- The roof of a pocket quadcopter, which is also the upper bearing for its four folding arms.
- Datum: craft centre, z from the ground. The rim lies at z 22.9, level with the top of a core 32 mm square; the top must stay under z 31.
- Arm barrels on a 50 mm square end at z 23.1. Their upper bores are 3.0 mm at z 19 and 3.07 mm at z 22.7. Leads come out on the inner side.
- Lower-shell posts end at z 16.5 on the same axes; a 1.4 mm screw rises from each to z 20.7.
- Button: 7.1 mm across, 6.5 mm behind centre, with an 8.7 mm flange whose top is at z 26.15.
- Flight board: top face at z 20.8. Plugging in the battery pushes it up, 12 mm behind centre.
- Lift of 0.19 N at 37 mm from each pivot; drops from 1 m.
- The outside carries the product's looks; 100,000 a year.

A roof with bearing bosses and a styled outside suits one ABS moulding, 0.95 mm thick and drawn straight up.

A boss 2.8 mm across at its tip hangs from the roof at each pivot and runs down to z 16.5, where it meets the lower post. The barrel turns on it, and the screw threads 4.2 mm into it. Two ribs on the outward side, 60° apart and away from the leads, stop 0.25 mm above the barrel and keep the arm down.

Four ribs close the gap over the core's walls. They run right up to the roof, also inside the raised spine, so the mould still draws without a slide. Two more stop 0.15 mm above the flight board, over the battery connector, and take the push of the plug. A cross rib ties these two together down to 1.6 mm above the board, so that they don't buckle, thin as they are.

Ribs as thick as the 0.95 mm roof would leave sink marks on the outside; the usual limit is 60% of it, 0.57 mm. So all the ribs are 0.49 to 0.56 mm thick where they meet the roof; with the draft, the two over the board end 0.43 mm thick. That is also why each pivot has two ribs: together they bear on the barrel with a width of 1.0 mm, and one rib of that width would show.

The bosses' walls are 1.0 mm thick at the roof, but barrel and screw leave no room to thin them. Their sink marks fall in the dishes of the raised rings; the first mouldings must show whether the looks can bear them.

The button's hole is 7.4 mm across, smaller than its flange, so the button can't fall out.

CAD program (FreeCAD, mm):

```python
"""Top shell."""

import math
import FreeCAD as App
import Part
from FreeCAD import Vector

DRAFT = 0.6
WALL = 0.95  # ABS shells and core
RIB = 0.6 * WALL  # a rib's thickest root, which keeps sink marks off the outside
DISC_R = 32.5
PIVOT = 25
PIVOT_R = PIVOT * math.sqrt(2)
CORNERS = {"front right": 45, "front left": 135, "rear left": 225, "rear right": 315}
RIM_Z = 22.9
BAND = [(DISC_R, 23.5), (29, 24.5), (25, 25.05), (23.2, 24.8), (21.4, 24.1)]  # radius, height
DOME_Z = 25.8
SPINE_Z, SPINE_Y, SPINE_CROWN = 27.6, -14, 560
SPINE = [  # right half, from nose to tail: x, y, radius of the edge
    (0, 24, 1.2), (4.3, 23.5, 1.2), (4.9, 16, 1.4), (6.4, 8, 1.6), (8.8, 1.3, 1.7), (12.2, -4.4, 1.8), (16.5, -8.3, 1.9),
    (22, -11.6, 2.1), (28.2, -15.4, 2.4), (31.8, -19.5, 2.6), (33, -24.4, 2.6), (30.8, -30.4, 2.6), (24, -33.1, 2.6),
    (18.5, -32, 2.6), (14.3, -29.1, 2.4), (11.4, -25, 2), (9.6, -20.4, 1.6), (0, -22.3, 1.6)]
LOBE = [(7.2, 0), (5.2, 4.9), (0.5, 8.1), (-4.2, 9.5), (-8, 8.8), (-11.2, 5.4), (-12.6, 0)]  # from the pivot, outward and across
LOBE_EDGE_Z, LOBE_TILT, LOBE_Z = 24.8, 4, 26.3
RING_R, RING_BORE = 5.2, 3.6
FRONT_RING_Z, REAR_RING_Z = 27, 27.7
BUTTON_Y = -6.5
BUTTON_R = 3.55
SLEEVE_R = 3.4
SLEEVE_Z = 23.1
END_PLAY = 0.25
POST_Z = 16.5
CORE = 15.9  # half its width
BOARD_Z = 20
BOARD_T = 0.8
BOARD_HALF = 14.4
SOCKET = (6.4, 3.2, 8)
SOCKET_Y = -12.3
BOARD_TOP = BOARD_Z + BOARD_T
BODY_SCREW = 1.4
BOSS_R = 1.4
PILOT = 0.8  # share of a screw's diameter

ORIGIN = Vector(0, 0, 0)
X_AXIS, Y_AXIS, Z_AXIS = Vector(1, 0, 0), Vector(0, 1, 0), Vector(0, 0, 1)
MAX_DEGREE = 8  # of the lofted surfaces


def lean(height):
    """What the draft takes off over that height."""
    return height * math.tan(math.radians(DRAFT))


def corner(angle):
    """The frame of a fold pivot: x outward along the open arm, z from the floor."""
    turn = App.Placement(ORIGIN, App.Rotation(Z_AXIS, angle))
    return turn * App.Placement(Vector(PIVOT_R, 0, 0), App.Rotation())


PIVOTS = [corner(angle) for angle in CORNERS.values()]


def placed(shape, places):
    """A copy of the shape at each place."""
    return [shape.transformed(place.toMatrix()) for place in places]


def spline(points, **options):
    """An edge through the points."""
    curve = Part.BSplineCurve()
    curve.interpolate(points, **options)
    return curve.toShape()


def turned(*profile):
    """A solid about z, from (radius, height) corners."""
    points = [Vector(r, 0, z) for r, z in profile]
    return Part.Face(Part.makePolygon(points + points[:1])).revolve(ORIGIN, Z_AXIS, 360)


def post(radius, z0, z1):
    """A drafted round post or pin hole: that radius at z1, wider toward z0."""
    return turned((0, z0), (radius + lean(abs(z1 - z0)), z0), (radius, z1), (0, z1))


def pilot(screw_d, mouth, floor):
    """A drafted hole for a thread-forming screw, true to size in the middle of the thread."""
    return post(PILOT * screw_d / 2 - lean(abs(floor - mouth) - screw_d), mouth, floor)


def block(x0, x1, y0, y1, z0, z1):
    """A box with those sides at z0, which narrows by the draft down to z1."""
    d = lean(z0 - z1)
    # A wedge narrows along y, so it is drawn lying down and then set upright
    wedge = Part.makeWedge(x0 + d, z1, d - y1, -y1, x0, x1 - d, z0, -y0 - d, -y0, x1)
    return wedge.rotated(ORIGIN, X_AXIS, 90)


def inset(points, amounts):
    """A clockwise outline with each corner moved in by its amount."""
    moved = []
    for k, (point, amount) in enumerate(zip(points, amounts)):
        before, here, after = (Vector(p[0], p[1], 0) for p in (points[k - 1], point, points[(k + 1) % len(points)]))
        a, b = (way.normalize().cross(Z_AXIS) for way in (here - before, after - here))
        moved.append(here + (a + b) * (amount / (1 + a.dot(b))))
    return moved


def lobe_section(place, wall=0.0, roundness=0.0, radius=RING_R):
    """A lobe's egg-shaped outline, blended toward a circle about the pivot."""
    egg = [(u, -v) for u, v in LOBE] + LOBE[-2:0:-1]
    points = [p + (Vector(p).normalize() * radius - p) * roundness for p in inset(egg, [wall] * len(egg))]
    edge = spline(points, PeriodicFlag=True, Parameters=[float(k) for k in range(len(points) + 1)])
    return Part.Wire([edge]).transformed(place.toMatrix())


def spine_height(x, y):
    return SPINE_Z - (x * x + (y - SPINE_Y) ** 2) / (2 * SPINE_CROWN)


def spine(wall):
    """The raised Y with the two rear lobes; with a wall, the room inside it."""
    rows = SPINE + [(-x, y, r) for x, y, r in SPINE[-2:0:-1]]
    tail = len(SPINE) - 1

    def level(step, height):
        points = inset(rows, [wall + step(r - wall) for _, _, r in rows])
        points = [Vector(p.x, p.y, height(spine_height(p.x, p.y) - wall, row[2] - wall)) for p, row in zip(points, rows)]
        runs = [[points[-1], *points[:2]], points[1:tail], points[tail - 1:tail + 2], points[tail + 1:]]
        return Part.Wire([spline(run) for run in runs])

    levels = [level(lambda r: -0.03, lambda top, r: RIM_Z - 1), level(lambda r: 0.03, lambda top, r: (RIM_Z + top - r) / 2 - 0.3)]
    for angle in map(math.radians, (8, 30, 52, 74)):
        levels.append(level(lambda r: 0.1 + r * (1 - math.cos(angle)), lambda top, r: top - r + (1.04 * r + 0.05) * math.sin(angle)))
    lid = level(lambda r: 0.1 + 0.8 * r, lambda top, r: SPINE_Z + 2)
    flank = Part.makeLoft(levels, False, False, False, MAX_DEGREE)
    riser = Part.makeLoft([levels[-1], lid], False, True, False, MAX_DEGREE)
    hull = Part.makeCompound([*flank.Faces, *riser.Faces, Part.Face(levels[0]), Part.Face(lid)])
    hull.sewShape()
    solid = Part.Solid(hull.Shells[0])
    if not solid.isValid():
        solid.fix(1e-7, 1e-7, 1e-7)
    # The crown's poles lie along x and its seam underneath, clear of the spine
    crown = Part.makeSphere(SPINE_CROWN)
    crown.Placement = App.Placement(Vector(0, SPINE_Y, SPINE_Z - wall - SPINE_CROWN), App.Rotation(Y_AXIS, 90))
    return solid.common(crown)


def disc(wall):
    """The round cap: a convex band round a sunken dome; with a wall, the room inside it."""
    band = [(r, z - wall) for r, z in BAND]
    if wall:
        band[0] = (DISC_R - 1.5 * wall, RIM_Z + 0.1)
    band = [Vector(r, 0, z) for r, z in band]
    groove, top = band[-1], DOME_Z - wall
    peak = Vector(0, 0, top)
    dome = Part.Arc(groove, Vector(groove.x / 2, 0, top - (top - groove.z) / 4), peak).toShape()
    sides = Part.makePolygon([peak, Vector(0, 0, RIM_Z - 2), Vector(band[0].x + 0.05, 0, RIM_Z - 2), band[0]])
    profile = Part.Face(Part.Wire([spline(band), dome, *sides.Edges]))
    # The seam runs under a rear lobe
    return profile.revolve(ORIGIN, Z_AXIS, 360).rotated(ORIGIN, Z_AXIS, -45)


def front_lobe(wall):
    """A low cone on an egg-shaped plinth, about its pivot; with a wall, the room inside it."""
    def at(z, tilt=0):
        return App.Placement(Vector(0, 0, z), App.Rotation(Y_AXIS, tilt))

    edge = at(LOBE_EDGE_Z - 0.8 * wall, LOBE_TILT)
    half_way = at(LOBE_EDGE_Z + 0.62 * (LOBE_Z - LOBE_EDGE_Z) - wall, LOBE_TILT / 2)
    rim = lobe_section(edge, wall + 0.05)
    plinth = Part.makeLoft([lobe_section(at(RIM_Z - 1.5), wall), rim], True, False, False, MAX_DEGREE)
    cone = Part.makeLoft(
        [rim, lobe_section(half_way, wall, 0.5, RING_R + 0.2 - wall), lobe_section(at(LOBE_Z - wall), wall, 1, RING_R + 0.2 - wall)],
        True, False, False, MAX_DEGREE)
    return plinth.fuse(cone)


def ring(top, depth):
    """The raised ring on a lobe, and the dish inside it."""
    bead = turned((0, top - 1.4), (RING_R, top - 1.4), (RING_R - 0.05, top - 0.55), (RING_R - 0.5, top), (0, top))
    bead = bead.makeFillet(0.5, [e for e in bead.Edges if isinstance(e.Curve, Part.Circle) and e.CenterOfMass.z > top - 0.01])
    return bead, turned((0, top - depth), (RING_BORE - 0.35, top - depth), (RING_BORE, top), (RING_BORE, top + 1), (0, top + 1))


def top_skin():
    skin = disc(0).fuse(spine(0))
    for lobe in placed(front_lobe(0), PIVOTS[:2]):
        skin = skin.fuse(lobe)
    for places, (bead, dish) in ((PIVOTS[:2], ring(FRONT_RING_Z, 0.65)), (PIVOTS[2:], ring(REAR_RING_Z, 0.55))):
        for solid in placed(bead, places):
            skin = skin.fuse(solid)
        for solid in placed(dish, places):
            skin = skin.cut(solid)
    return skin.common(Part.makeBox(100, 100, 20, Vector(-50, -50, RIM_Z)))


def top_room():
    room = disc(WALL).fuse(spine(WALL))
    for lobe in placed(front_lobe(WALL), PIVOTS[:2]):
        room = room.fuse(lobe)
    # Ribs that close the gap over the core's walls; they rise to the roof all along, so the mould draws out of the spine
    rib = block(CORE - (WALL + RIB) / 2, CORE - (WALL - RIB) / 2, -9, 9, SPINE_Z, RIM_Z + 0.2)
    for angle in (0, 90, 180, 270):
        room = room.cut(rib.rotated(ORIGIN, Z_AXIS, angle))
    return room


def top_post(roof):
    """The round boss on which an arm's barrel turns, with two ribs that hold the barrel down on the side that its leads never reach."""
    boss = turned((0, POST_Z), (BOSS_R - 0.2, POST_Z), (BOSS_R, POST_Z + 0.3), (BOSS_R + lean(roof - POST_Z), roof), (0, roof))
    rib = block(0, SLEEVE_R, -RIB / 2, RIB / 2, roof - 0.1, SLEEVE_Z + END_PLAY)
    for angle in (-30, 30):
        boss = boss.fuse(rib.rotated(ORIGIN, Z_AXIS, angle))
    return boss.cut(pilot(BODY_SCREW, POST_Z, roof - 0.5))


shell = top_skin().cut(top_room())
# Bosses at the pivots
for places, roof in ((PIVOTS[:2], LOBE_Z - 0.5), (PIVOTS[2:], REAR_RING_Z - 1.1)):
    for boss in placed(top_post(roof), places):
        shell = shell.fuse(boss)
# Two ribs that back the board when the battery is plugged in, and a cross rib that keeps them from buckling
for x in (-SOCKET[0] / 2, SOCKET[0] / 2):
    shell = shell.fuse(block(x - RIB / 2, x + RIB / 2, 0.5 - CORE, SOCKET_Y + 0.8, 27, RIM_Z + 0.4))
    shell = shell.fuse(block(x + 0.04 - RIB / 2, x + RIB / 2 - 0.04, 0.2 - BOARD_HALF, SOCKET_Y + 0.75, 24, BOARD_TOP + 0.15))
shell = shell.fuse(block(-SOCKET[0] / 2, SOCKET[0] / 2, SOCKET_Y - 0.6 - RIB / 2, SOCKET_Y - 0.6 + RIB / 2, 27, BOARD_TOP + 1.6))
# Hole for the button
shell = shell.cut(Part.makeCylinder(BUTTON_R + 0.15, 4, Vector(0, BUTTON_Y, SPINE_Z - 2)))

result = shell
Part.show(result)
```
